- One side of the rim that carries a wheelchair's seat pan. It meets the opposite side end to end on the seat's centre plane, at the front and at the rear.
- Datum: the seat's front pivot, x forward along the seat, y sideways from the centre plane.
- The two ends to be joined are at x = 108 and x = −277.
- Front pivot: an 8 mm shoulder screw, sideways through x = 0.
- Side plate: steel, its inner face at y = 200, held by two M6 bolts at x = −116 and −156.
- A 2.5 mm aluminium pan is welded on top.
- Load: half of a 150 kg rider on each side, 750 N, centred as far back as x = −220.
- Outdoors, under a cushion that can stay damp.
- 6,000 a year.

The rear of the rim overhangs the last bolt. 750 N at 64 mm behind it gives 48 N·m. A tube of 22 × 3 mm has a section modulus of 753 mm³, so it sees 64 MPa, against about 145 for 6061-T4. That leaves room for a rider who drops into the seat, but only away from welds: beside one, the yield falls to about 100 MPa, and a drop that doubles the load gives 128. So the pan's weld must be left out over the bolts, from x = −205 to x = −85. Behind them, its heat softens the tube for some 25 mm past the weld's end, up to x = −180. There the tube sees 40 MPa, or 80 in such a drop.

One tube with two bends forms the side and half of the front and rear. The side's centre line is at y = 189, so the tube lies against the plate. The bends have a 70 mm radius, over three diameters, which T4 takes without cracking. The ends meet on the centre plane, so the butt welds lie far from the bolts.

The holes, 8.1 and 6.5 mm, run sideways through the tube's mid-height, where bending stress is lowest. They are drilled after bending, and the paint follows the welding. The 3 mm wall does not stand the full clamping of an M6 bolt: 10 N·m gives about 8 kN, and the hollow tube flattens at about 4. The bolts' lock nuts must be tightened to only 3 N·m above their own drag, which gives 2.5 kN. The bolts then carry the load in shear.

The part in CadQuery (millimetres):

```python
"""Seat tube, drawn on the side where y is negative: the brief's y = 200 is y = -200 here. z is up, from the tube's mid-height."""

import cadquery as cq

SEAT_PLATE_W = (200, 205)
SEAT_TUBE, SEAT_WALL, SEAT_BEND, SEAT_ENDS = 22, 3, 70, (-277, 108)
SEAT_HALF = SEAT_PLATE_W[0] - SEAT_TUBE / 2
SEAT_BOLTS = (-156, -116)
SEAT_TUBE_HOLES = [(0, 8.1), *((x, 6.5) for x in SEAT_BOLTS)]


def seat_tube_blank():
    (rear_end, front_end), side = SEAT_ENDS, -SEAT_HALF
    path = (
        cq.Workplane("XY")
        .moveTo(rear_end, 0)
        .lineTo(rear_end, side + SEAT_BEND)
        .tangentArcPoint((rear_end + SEAT_BEND, side), relative=False)
        .lineTo(front_end - SEAT_BEND, side)
        .tangentArcPoint((front_end, side + SEAT_BEND), relative=False)
        .lineTo(front_end, 0)
        .wire()
    )
    return (
        cq.Workplane("XZ", origin=(rear_end, 0, 0))
        .circle(SEAT_TUBE / 2)
        .circle(SEAT_TUBE / 2 - SEAT_WALL)
        .sweep(path)
    )


result = seat_tube_blank()
for x, d in SEAT_TUBE_HOLES:
    drill = (
        cq.Workplane("XZ", origin=(x, -SEAT_HALF, 0))
        .circle(d / 2)
        .extrude(SEAT_TUBE / 2 + 1, both=True)
    )
    result = result.cut(drill)
```
